Bolted to the outer face of a track arm's 10 mm side plate, this piece stops the plate from bending sideways in skid turns. Its three M10 screws lie on a straight line at x = −115, 0 and 115 mm, which is also y = 0. Above the line, a carrier roller comes down to y = 44 at x = 115, while a stay plate 25 to 33 mm off the side plate reaches up to y = 32 near x = −135. The idler's edge comes to x = 147, and the track ends 55 mm out from the plate. Stones and mud strike it. For all arms, 120 are needed a year.

Only a narrow gap is free for anything that stands up from the plate: 12 mm between the stay and the roller. An angle with a single flange fits it. The 5 mm flange stands from y = 34 to 39, about 2 mm clear of the stay and 5 mm clear of the roller.

It is 50 mm high, so it ends 5 mm inside the track's edge. That height does the work. Before its cut-outs the angle has a second moment of area of about 118,000 mm⁴, against 615 for a flat strip of the same width.

I laser cut it from 5 mm 5052 and bend it once at a 6.5 mm inner radius, which needs no tooling of its own. It is 270 mm long: 20 mm beyond the end screws, and 12 mm short of the idler. The foot has three 11 mm holes. The flange has a slot 135 mm long, and its upper corners are cut off at a slant.

The part in FreeCAD (millimetres):

```python
"""Upper rail."""

import math

import FreeCAD as App
import Part
from FreeCAD import Vector

RAIL_T = 5
RAIL_PITCH = 115
CLEARANCE = {3: 3.4, 4: 4.5, 5: 5.5, 6: 6.6, 8: 9, 10: 11}


def bent(x, start, reach, height, thickness, radius):
    """The section of a bent sheet, an L in the plane at x; radius is that of the inside of the bend."""
    outer = radius + thickness
    cy, cz = reach - outer, outer
    d = math.sqrt(0.5)

    a = Vector(x, start, 0)
    b = Vector(x, cy, 0)
    c = Vector(x, reach, cz)
    e = Vector(x, reach, height)
    f = Vector(x, reach - thickness, height)
    g = Vector(x, reach - thickness, cz)
    h = Vector(x, cy, thickness)
    i = Vector(x, start, thickness)
    return Part.Face(Part.Wire([
        Part.LineSegment(a, b).toShape(),
        Part.Arc(b, Vector(x, cy + outer * d, cz - outer * d), c).toShape(),
        Part.LineSegment(c, e).toShape(),
        Part.LineSegment(e, f).toShape(),
        Part.LineSegment(f, g).toShape(),
        Part.Arc(g, Vector(x, cy + radius * d, cz - radius * d), h).toShape(),
        Part.LineSegment(h, i).toShape(),
        Part.LineSegment(i, a).toShape(),
    ]))


FLANGE_H, RAIL_R = 50, 6.5


def flange_relief(half):
    """What is cut from a rail's flange: a slot, and both corners."""
    z, r = 33, 14 / 2
    x = half / 2 - r
    a, b = Vector(-x, 0, z - r), Vector(x, 0, z - r)
    c, d = Vector(x, 0, z + r), Vector(-x, 0, z + r)
    faces = [Part.Face(Part.Wire([
        Part.LineSegment(a, b).toShape(),
        Part.Arc(b, Vector(half / 2, 0, z), c).toShape(),
        Part.LineSegment(c, d).toShape(),
        Part.Arc(d, Vector(-half / 2, 0, z), a).toShape(),
    ]))]
    for e in (1, -1):
        corner = [
            Vector(e * half, 0, 30),
            Vector(e * half, 0, FLANGE_H),
            Vector(e * (half - 45), 0, FLANGE_H),
        ]
        faces.append(Part.Face(Part.makePolygon(corner + corner[:1])))
    return [face.extrude(Vector(0, 60, 0)) for face in faces]


pitch = RAIL_PITCH
reach = 39

half = pitch + 20
rail = bent(-half, -20, reach, FLANGE_H, RAIL_T, RAIL_R).extrude(Vector(2 * half, 0, 0))
for relief in flange_relief(half):
    rail = rail.cut(relief)
for x in (-pitch, 0, pitch):
    rail = rail.cut(Part.makeCylinder(CLEARANCE[10] / 2, RAIL_T + 2, Vector(x, 0, -1)))

result = rail
Part.show(result)
```
